A 400 W servo motor drives a toothed belt through a cast wall. It is screwed on from the far side and must shift 1.5 mm either way to tension the belt. This part receives its screws on the belt side and travels with the motor.

- Datum: the motor's axis at the wall's belt side.
- Four M4 x 25 screws on a 70 mm circle, at 45° to the belt. They pass a 7 mm motor flange and the 14 mm wall.
- The motor goes in with its pulley already fitted; the part follows over the pulley, which is 48.4 mm across its flange.
- The belt's edge runs 6.5 mm from the wall.
- The belt cover leaves a radius of 41 mm round the axis. One of its bosses comes within 33 mm, on the side away from the driven pulley.
- Screws are tightened to 2 N m. Motor torque is 1.27 N m.
- 300 a year.

Four loose nuts would have to be held in a narrow belt room while the motor is being shifted. One tapped plate does the job of all four and moves with them.

It is laser cut from 4 mm S235, tapped M4 at four places and zinc plated. At 4 mm the thread is one diameter deep, the 25 mm screws end flush with it, and the belt's edge still clears it by 2.5 mm.

The centre hole is 49 mm, so the plate slips over the 48.4 mm pulley flange. The outline is 57 mm square with 4 mm corners. Its corners reach 38.7 mm from the axis, or 39.7 mm with the motor shifted, inside the cover's 41 mm. Its side comes to 30 mm, which clears the boss at 33 mm.

The model, in CadQuery:

```python
"""Nut plate."""

import cadquery as cq

MOTOR_60_PCD, MOTOR_60_M = 70, 4  # 400 W
NUT_PLATE = 57
NUT_PLATE_T = 4
NUT_PLATE_HOLE = 49


def make_nut_plate():
    return (
        cq.Workplane("XY")
        .rect(NUT_PLATE, NUT_PLATE)
        .extrude(NUT_PLATE_T)
        .edges("|Z")
        .fillet(4)
        .faces(">Z")
        .workplane(origin=(0, 0, NUT_PLATE_T))
        .hole(NUT_PLATE_HOLE)
        .polarArray(MOTOR_60_PCD / 2, 45, 360, 4)
        .hole(MOTOR_60_M)
    )


result = make_nut_plate()
```
